The cooler of a forest machine draws its air through an opening in the steel front wall. It needs a guard that keeps out bark, twigs and stones yet lets at least half of its screened area stay open.

From the opening's centreline and its lower edge: the opening is 536 mm wide and 230 mm high. The wall has M6 threads at 12 mm below the lower edge, on the centreline and 238 mm either side, and at 210 mm above it, 284 mm either side. The guard lies on the wall's front face. Frame posts stand 304 mm either side of the centreline, and a frame tube's top is 33 mm below the lower edge.

It gets wet and muddy, and is unscrewed for cleaning. One per machine, 15 machines a year.

A flat perforated sheet is enough here, screwed on with five M6 screws. It measures 600 by 270 mm, so it clears the posts by 4 mm and the tube below by 3 mm.

The holes are 12 mm round, in staggered rows 13 mm apart at a pitch of 15 mm. The open share is 113 / (15 × 13) = 58 %. The webs between holes are 3 mm, thicker than the 2.28 mm sheet, so they survive punching. All 587 holes lie within the wall's opening, so none is wasted on solid plate, and the border stays whole for the screws.

I punch them in DC01 with one standard round tool. Cutting 587 holes by laser would mean as many pierces, and 15 a year would not repay a special die. Powder coating follows. Finer bark will still pass and has to be cleaned off the cooler.

The model, in FreeCAD:

```python
"""Grille. The opening's centreline is x = 0 and its lower edge is y = 490; the face at z = T2 lies on the wall."""

import FreeCAD as App
import Part
from FreeCAD import Vector

T2 = 2.28
CLEAR = {3: 3.4, 4: 4.5, 6: 6.6, 8: 9, 10: 11, 12: 13.5, 16: 17.5, 20: 22}
SIDES = (-1, 1)  # left, right
PANEL_HALF = 300
GRILLE_Z, GRILLE_D, GRILLE_PITCH, GRILLE_ROW = (460, 730), 12, 15, 13


def row(count, pitch):
    """Evenly spaced values about zero."""
    return [(k - (count - 1) / 2) * pitch for k in range(count)]


def circles(points, radius):
    """A circular wire of the given radius at each point."""
    return [Part.Wire(Part.makeCircle(radius, Vector(x, y, 0))) for x, y in points]


def staggered(width, y0, y1, pitch, step):
    """Rows of points about x = 0, every second row set off by half a pitch."""
    count = int(width // pitch) + 1
    return [(x, y0 + k * step) for k in range(int((y1 - y0) // step) + 1) for x in row(count - k % 2, pitch)]


def oblong(x0, x1, y0, y1):
    """A closed rectangular wire."""
    return Part.makePolygon([Vector(x0, y0, 0), Vector(x1, y0, 0), Vector(x1, y1, 0), Vector(x0, y1, 0), Vector(x0, y0, 0)])


GRILLE_SCREWS = [(s * (PANEL_HALF - 16), GRILLE_Z[1] - 30) for s in SIDES] + [(y, GRILLE_Z[0] + 18) for y in row(3, 238)]
GRILLE_MESH = staggered(520, GRILLE_Z[0] + 37, GRILLE_Z[1] - 15, GRILLE_PITCH, GRILLE_ROW)
outline = oblong(-PANEL_HALF, PANEL_HALF, *GRILLE_Z)
screws = circles(GRILLE_SCREWS, CLEAR[6] / 2)
holes = circles(GRILLE_MESH, GRILLE_D / 2)

face = Part.makeFace([outline] + screws + holes, "Part::FaceMakerBullseye")

result = face.extrude(Vector(0, 0, T2))
Part.show(result)
```
